Steering actuators on an underwater vehicle end in eyes, and this piece ties an eye to a flat face of aluminium or plastic. The eye is up to 9.8 mm wide and reaches 10 mm round its pin; the pin is a 6 mm shoulder screw with a 20 mm shoulder, and its axis lies 20 mm off the face. Two M4 threads in the face are 64 mm apart, on a line parallel to the pin and 9 mm to one side of it. The actuator pulls or pushes with 800 N at its peak, up to 22° from square. Sea water, constant small movements. Each vehicle has three, which makes 12 a year.

A pin held on one side would bend, so the piece is a fork with a 10 mm gap and two 5 mm cheeks, which fill the screw's 20 mm shoulder. Stainless 316 keeps the reamed hole round under small movements in salt water. It is milled from a block; the slot's floor stays 2 mm clear of the eye.

The foot is 76 by 22 mm and 8 mm thick. The screws sit 9 mm to one side, so a pull tips the foot about its edge, 5 mm beyond them. At 800 N and 22° that puts 1.6 kN on each M4. Most of it goes straight back into the face at the edge beside the screw, so between screw and cheek the foot carries only half the pull, 371 N. It bends most under the slot, at 371 × (32 − 7.5) / 235 = 39 MPa, and the twist adds about 10 MPa of shear. 316 yields at about 205 MPa, so 8 mm is ample; a thinner foot of 6 mm, at 69 MPa, would hold too.

The part in CadQuery (millimetres):

```python
"""Actuator lug."""

import cadquery as cq

EYE_PIN = 6
FORK_GAP, FORK_W, CHEEK_R = 10, 20, 8  # each pin is held on both sides of its eye
LUG_T, LUG_L, LUG_H, LUG_SIDE, LUG_PITCH, LUG_BACK, LUG_FRONT = 8, 76, 20, 9, 64, -8, 14
CLEARANCE = {3: 3.4, 4: 4.5, 5: 5.5, 6: 6.6, 8: 9, 10: 11}
SIDES = (-1, 1)

LUG_SCREWS = [(LUG_SIDE, side * LUG_PITCH / 2) for side in SIDES]


def make_actuator_lug():
    width, middle = LUG_FRONT - LUG_BACK, (LUG_FRONT + LUG_BACK) / 2
    base = (
        cq.Workplane("XY")
        .center(middle, 0)
        .rect(width, LUG_L)
        .extrude(LUG_T)
        .edges("|Z")
        .fillet(4)
        .faces(">Z")
        .workplane(origin=(0, 0, LUG_T))
        .pushPoints(LUG_SCREWS)
        .hole(CLEARANCE[4])
    )
    fork = (
        cq.Workplane("XY")
        .rect(2 * CHEEK_R, FORK_W)
        .extrude(LUG_H + 7)
        .edges("|Z")
        .fillet(2)
    )
    gap = cq.Workplane("XY", origin=(0, 0, LUG_T)).rect(2 * CHEEK_R, FORK_GAP).extrude(LUG_H)
    pin = cq.Workplane("XZ", origin=(0, 0, LUG_H)).circle(EYE_PIN / 2).extrude(FORK_W, both=True)
    return base.union(fork.cut(gap).cut(pin))


result = make_actuator_lug()
```
